Please design the foot of a six-axis welding robot, 200 a year. Datum: the vertical first axis at floor level, x forward.

- Floor: four M16 anchors on a 300 mm square; 10 mm dowels at x 168, y ±100.
- First reducer, bolted from below: face at z 82, 160 mm spigot, eight M10 on 124 mm, 8 mm pin at x 62. A 50 mm cable tube runs down the axis.
- Turret, turning ±170°: a 226 mm ring with the reducer's case under it hangs to z 104, the case's 182 mm nose to z 87, a 310 mm skirt to z 198. A 26 mm stop pin at radius 129, in front at 0°, hangs to z 168, and must be caught just past 170°.
- Rear connector plate, 204 × 110 mm: seat at x −262, centre z 81, M5 at y 0 and ±88, 48 above and below.
- The reducer's grease drain: an M10x1 elbow, screwed in from below at x −26, y 26.
- Zero of the first axis: at 0° a 4 mm gauge pin passes through the skirt at x 0, y 150.5 and enters the foot's rim.
- Cable clamp under the reducer: two M5 at x −70, y ±35.

It bears 1,800 N m of tilting and 800 N m of twist. No 1 mm wire may enter at the skirt.

Tilting puts 1,800 / 0.3 / 2 = 3 kN on each anchor of a pair, so stiffness matters more than strength. Mass does no harm down here. Cast iron in sand suits 200 a year, and one core hollows drum and connector box together.

The drum is 312 mm across with 10 mm walls, which clears the turret's ring and stop pin. Its rim stands at 197.2 mm and leaves 0.8 mm under the skirt. The deck is 20 mm thick under the reducer and 18 mm at the screws' spot faces, with room below for the M10 screws and the cable clamp. A lug at the rear, 20 mm thick at its foot, grows into the drum's wall and meets the stop pin at about 171°.

The foot is 360 mm square and 22 mm thick. Outer walls have 1.5° of draft; the drum's inside has 1.35° above the deck and 1.2° below it. Only the underside, the top and the rear are milled, with their holes, so three directions finish it. Six 7 mm holes in the deck hold the casting for milling, and are plugged afterwards.

The part in CadQuery (millimetres):

```python
"""Base."""

import math
import cadquery as cq

DRAFT = 1.5  # degrees, on sand castings
STOCK = 3  # machining stock on sand castings
LEAD_IN = 0.5  # chamfer at seats and spigots
PILOT = 3  # how deep a reducer's output sits in its link

FOOT, FOOT_T, FOOT_EDGE = 360, 22, 1.5
EAR, WAIST, EAR_WIDTH = 30, 164, 84
ANCHORS, ANCHOR_D = 300, 18
DOWELS, DOWEL_D = 100, 10
DRUM, TOP, WALL = 312, 197.2, 10
DECK, DECK_TOP, HUB = 64, 85, 176
DRAINS, DRAIN_D = 240, 7
BOX, BOX_HALF, BOX_HIGH, BOX_LOW, BOX_R = 262, 106, 178, 146, 22

J1_OUT = DECK_TOP - PILOT
J1_OUT_D = 160
J1_BOLTS, J1_BOLT_COUNT, J1_BOLT_CLEAR, J1_BOLT_SINK = 124, 8, 11, 18
J1_DOWEL = 8
J1_ZERO = (150.5, 4)
J1_STOP_LUG = [(118, 10, 5), (132, 10), (153, 21)]  # half of the lug at its foot: it thickens into the drum's wall
J1_STOP_TOP = 194
J1_DRAIN = (-26, 26)
TUBE_D = 50  # cable tube in the J1 axis, bedded in retaining compound
HARNESS_X = -70
HARNESS_SCREWS = [(0, -35), (0, 35)]
HARNESS_SPACER_D = 10

PANEL_HALF_WIDTH, PANEL_LOW, PANEL_HIGH = 102, 26, 136  # connector plate
PANEL_WINDOW, PANEL_SCREWS = (85, 41), (88, 48)
PANEL_FACE = cq.Plane((-BOX, 0, (PANEL_LOW + PANEL_HIGH) / 2), (0, 1, 0), (-1, 0, 0))


def outline(workplane, corners):
    """A closed profile from corners (x, y) or (x, y, radius)."""
    wire = cq.Wire.makePolygon([cq.Vector(c[0], c[1], 0) for c in corners], close=True)
    face = cq.Face.makeFromWires(wire)
    for x, y, r in (c for c in corners if len(c) > 2):
        corner = min(face.Vertices(), key=lambda v: math.hypot(v.X - x, v.Y - y))
        face = face.fillet2D(r, [corner])
    return workplane.add(face.outerWire().moved(workplane.plane.location)).toPending()


def level(z):
    return cq.Workplane("XY", origin=(0, 0, z))


def under(x, y, z):
    """A workplane that looks down."""
    return cq.Workplane(cq.Plane((x, y, z), (1, 0, 0), (0, 0, -1)))


def spun(profile):
    """A solid of revolution about z, from corners (r, z) or (r, z, radius)."""
    return outline(cq.Workplane("XZ"), profile).revolve(360, (0, 0, 0), (0, 1, 0))


def post(d, low, high, draft=0.0):
    """A round boss: d across at high, and wider toward low by the draft."""
    wider = (high - low) * math.tan(math.radians(draft))
    return spun([(0, low), (d / 2 + wider, low), (d / 2, high), (0, high)])


def bored(d, depth):
    """A round seat with a lead-in."""
    r = d / 2
    return spun([(0, -depth), (r, -depth), (r, -LEAD_IN), (r + LEAD_IN, 0), (0, 0)])


def reamed(places, d, depth):
    r, small, deep = d / 2, d / 2 - 0.1, depth + 1.5
    tool = spun([(0, -deep - 0.6 * small), (small, -deep), (small, -depth), (r, -depth), (r, -0.3), (r + 0.3, 0), (0, 0)])
    return places.eachpoint(lambda loc: tool.val().moved(loc), True)


def tapped_m5(places, depth):
    r, small, deep = 2.5, 2.1, depth + 2 * 0.8
    tool = spun([(0, -deep - 0.6 * small), (small, -deep), (small, -depth), (r, -depth), (r, 0), (0, 0)])
    return places.eachpoint(lambda loc: tool.val().moved(loc), True)


def base_box(wall, low):
    """The connector box behind the drum."""
    back, half, r = -BOX + wall - 6 * (not wall), BOX_HALF - wall, BOX_R - wall
    slope = outline(
        cq.Workplane("XZ", origin=(0, 2 * half, 0)),
        [(back - 9, low - 1), (-80, low - 1), (-80, BOX_HIGH + 10 - wall), (-150, BOX_HIGH - wall, 200), (back - 9, BOX_LOW - wall)],
    ).extrude(4 * half)
    return (
        outline(level(low), [(back, -half, r), (-90, -half, r), (-90, half, r), (back, half, r)])
        .extrude(TOP - low, taper=DRAFT)
        .intersect(slope)
        .edges()
        .filter(lambda e: e.BoundingBox().zmin > BOX_LOW - wall - 9 and e.Center().x < -115)
        .fillet(r - 6)
    )


def base_skin():
    h, ear = FOOT / 2, FOOT / 2 - EAR_WIDTH
    flank = [(-h, -h, EAR), (-ear, -h, 20), (20 - ear, -WAIST, 20), (ear - 20, -WAIST, 20), (ear, -h, 20), (h, -h, EAR)]
    skin = (
        outline(level(-STOCK), flank + [(x, -y, r) for x, y, r in flank[::-1]])
        .extrude(FOOT_T + STOCK, taper=DRAFT)
        .faces(">Z")
        .edges()
        .fillet(FOOT_EDGE)
        .union(post(DRUM, FOOT_T - 2, TOP + STOCK, DRAFT))
        .edges()
        .filter(lambda e: e.geomType() == "CIRCLE" and abs(e.Center().z - FOOT_T) < 0.1 and e.radius() > 100)
        .fillet(2.5)
        .union(base_box(0, -STOCK), clean=False)
    )
    inner, deck = DRUM / 2 - WALL, DECK_TOP - 6
    well = spun([(0, DECK_TOP + STOCK), (HUB / 2, DECK_TOP + STOCK), (HUB / 2 + 9, deck), (inner - 3, deck, 8), (inner, TOP + 9), (0, TOP + 9)])
    lug = (
        outline(level(deck - 2), [(x, -y, *r) for x, y, *r in J1_STOP_LUG] + J1_STOP_LUG[::-1])
        .extrude(J1_STOP_TOP - deck + 2, taper=DRAFT)
        .rotate((0, 0, 0), (0, 0, 1), 180)
    )
    return skin.cut(well.cut(lug), clean=False)


def base_core():
    inner = DRUM / 2 - WALL
    core = spun([(0, -30), (inner + 4, -30), (inner + 2, DECK + 3, 8), (HUB / 2, DECK + 3), (HUB / 2 - 6, DECK - 2), (0, DECK - 2)])
    return core.union(base_box(WALL, -30).cut(post(DRUM + 2, DECK - 4, TOP + 9)), clean=False)


panel_height = PANEL_HIGH - PANEL_LOW
floor = J1_OUT - DECK

cuts = [
    # clamping holes, plugged after milling
    level(DECK_TOP).polarArray(DRAINS / 2, 30, 360, 6).circle(DRAIN_D / 2).extrude(-22),
    # underside
    level(-STOCK - 1).rect(2 * BOX + 20, FOOT + 6).extrude(STOCK + 1),
    # anchor holes
    level(0).rarray(ANCHORS, ANCHORS, 2, 2).circle(ANCHOR_D / 2).extrude(FOOT_T + 1),
    # floor dowel holes
    reamed(under(0, 0, 0).pushPoints([(FOOT / 2 - 12, -DOWELS), (FOOT / 2 - 12, DOWELS)]), DOWEL_D, 12),
    # rim
    level(TOP).circle(DRUM / 2 + 4).extrude(STOCK + 1),
    # deck
    level(DECK_TOP).circle(HUB / 2 + 7).extrude(STOCK + 1),
    # J1 zero hole
    reamed(level(TOP).pushPoints([(0, J1_ZERO[0])]), J1_ZERO[1], 8),
    # anchor seats
    level(FOOT_T - 2).rarray(ANCHORS, ANCHORS, 2, 2).circle(34 / 2).extrude(3),
    # J1 output pilot, dowel hole, bolt holes and bolt seats
    bored(J1_OUT_D, PILOT).translate((0, 0, DECK_TOP)),
    reamed(level(J1_OUT).pushPoints([(J1_BOLTS / 2, 0)]), J1_DOWEL, J1_DOWEL),
    level(J1_OUT).polarArray(J1_BOLTS / 2, 180 / J1_BOLT_COUNT, 360, J1_BOLT_COUNT).circle(J1_BOLT_CLEAR / 2).extrude(-(floor + STOCK + 1)),
    level(DECK).polarArray(J1_BOLTS / 2, 180 / J1_BOLT_COUNT, 360, J1_BOLT_COUNT).circle(J1_BOLT_SINK / 2).extrude(-STOCK),
    # cable tube seat
    bored(TUBE_D, floor + 3).translate((0, 0, J1_OUT)),
    # drain seat and thread
    under(*J1_DRAIN, DECK).circle(18 / 2).extrude(STOCK),
    under(*J1_DRAIN, DECK).circle(10 / 2).extrude(-(floor + 2)),
    # harness clamp seats and threads
    under(HARNESS_X, 0, DECK).pushPoints(HARNESS_SCREWS).circle(HARNESS_SPACER_D / 2 + 1).extrude(STOCK),
    tapped_m5(under(HARNESS_X, 0, DECK).pushPoints(HARNESS_SCREWS), 11),
    # connector face, window and plate threads
    cq.Workplane(PANEL_FACE).center(0, -8).rect(2 * PANEL_HALF_WIDTH + 24, panel_height + 24).extrude(7),
    cq.Workplane(PANEL_FACE).rect(2 * PANEL_WINDOW[0], 2 * PANEL_WINDOW[1]).extrude(-16).edges("|X").fillet(10),
    tapped_m5(cq.Workplane(PANEL_FACE).rarray(PANEL_SCREWS[0], 2 * PANEL_SCREWS[1], 3, 2), 19),
]

result = base_skin().cut(base_core(), clean=False)
for tool in cuts:
    result = result.cut(tool, clean=False)
```
